- Brings the light of an LED on a small drone's arm up to a window in its cover, visible from above in a dim room.
- Datum: board's top under the LED; x runs outward along the arm.
- Window corners (x, y): -2, 0; -1.65, ±1.3; 2, ±1.05; 1.7, 0 mm.
- The cover is 1 mm thick. Its outer surface falls from about 2.7 mm high at the window's inner end to 2.2 mm at the outer.
- Under the cover the hollow is at least 1.8 mm wide to each side at the board and 1.4 mm at 1 mm height, and narrows above.
- Keep 1.3 mm across and 1 mm up free over the LED and its solder, along the whole arm.
- It is dropped into the upturned cover before the board, and must not fall out or rattle loose.
- 800,000 a year, for indoor use.

With four in every aircraft, gluing would add four small operations. It is shaped to be trapped instead. The head fills the window with 0.1 mm of play all round, and a saddle below it, up to 0.35 mm wider than the window at each side, catches under the cover's sloping flanks. The board closes it in from the other side.

The saddle stands astride the LED. A tunnel 1.3 mm wide and 1 mm high runs right through it, clear of the solder, and the mould's core forms it without a slide. The saddle's top follows the underside of the cover with 0.1 mm of play.

The head stops 0.2 mm below the outer surface, so knocks land on the cover. Amber polystyrene is clear, cheap and moulds well at this size; it is brittle, but here it carries no load.

CAD program (FreeCAD, mm):

```python
"""Arm lens. Stands on the board astride an LED, and shows in the arm's window. z = 0 is the board's top, x = 0 the LED."""

import math
import FreeCAD as App
import Part
from FreeCAD import Vector

WAIST = 10.25  # half the width between two arms
HOLLOW_R = 15
BOARD_Z, BOARD_T = 9, 1
RIM_Z = BOARD_Z + BOARD_T
CANOPY_WALL = 1  # so that ABS fills it
SPINE_Z = 13.45
SHOULDER_Z = 12.1
SHOULDER_U = 18.7
SCOOP_Z, SCOOP_SLOPE = 11, 0.85
WINDOW_PLAN = [(13.8, 0), (14.15, 1.3), (17.8, 1.05), (17.5, 0)]
LENS_SINK, LENS_PLAY, LENS_LEDGE = 0.2, 0.1, 0.35
LED_U, LED_ROOM_W, LED_ROOM_H = 15.8, 1.3, 1


def both_sides(half):
    """An outline from its half on the +v side."""
    return half + [(u, -v) for u, v in reversed(half) if v]


def polygon(points):
    """A flat face on the board, from its corners (u, v)."""
    corners = [Vector(u - LED_U, v, 0) for u, v in points]
    return Part.Face(Part.makePolygon(corners + corners[:1]))


def spine_z(u):
    """The height of an arm's back, a shallow arc from the middle to the pod."""
    return SPINE_Z - (SPINE_Z - SHOULDER_Z) * (u / SHOULDER_U) ** 2


def under_spine(drop):
    """All that lies below the arm's back and the pod's shoulder."""
    start, middle, end = [Vector(u, 0, spine_z(u) - drop) for u in (4, 12, SHOULDER_U)]
    back = Part.Arc(start, middle, end).toShape()
    rest = Part.makePolygon([end, Vector(32, 0, SHOULDER_Z - drop), Vector(32, 0, 0), Vector(4, 0, 0), start])
    profile = Part.Face(Part.Wire([back] + rest.Edges))
    # a quarter turn that lies evenly about the arm
    profile = profile.rotated(Vector(0, 0, 0), Vector(0, 0, 1), -45)
    below = profile.revolve(Vector(0, 0, 0), Vector(0, 0, 1), 90)
    return below.translated(Vector(-LED_U, 0, -RIM_Z))


def scoops(inset):
    """The hollows on both sides of the arm, which widen upward."""
    slant = inset * math.hypot(1, SCOOP_SLOPE)
    top = SPINE_Z - inset
    r0, r1 = [HOLLOW_R + 0.1 + (z - SCOOP_Z) * SCOOP_SLOPE + slant for z in (RIM_Z, top)]
    away = (WAIST + HOLLOW_R) / math.sqrt(2)
    return [Part.makeCone(r0, r1, top - RIM_Z, Vector(away - LED_U, side * away, 0)) for side in (1, -1)]


def lens_room():
    """The tunnel that the lens leaves free for the LED."""
    return Part.makeBox(8, LED_ROOM_W, 2 * LED_ROOM_H, Vector(-4, -LED_ROOM_W / 2, -LED_ROOM_H))


(u0, v0), (u1, v1) = WINDOW_PLAN[1:3]
saddle = polygon(both_sides([(u0 + 0.3, v0 + LENS_LEDGE), (u1 - 0.4, v1 + LENS_LEDGE)])).extrude(Vector(0, 0, 3))
saddle = saddle.common(under_spine(CANOPY_WALL + LENS_PLAY))
for scoop in scoops(CANOPY_WALL + LENS_PLAY):
    saddle = saddle.cut(scoop)

window = polygon(both_sides(WINDOW_PLAN))
lens = window.makeOffset2D(-LENS_PLAY, join=2).extrude(Vector(0, 0, 4))
lens = lens.common(under_spine(LENS_SINK))
lens = lens.fuse(saddle).removeSplitter()
lens = lens.cut(lens_room()).removeSplitter()

result = lens
Part.show(result)
```
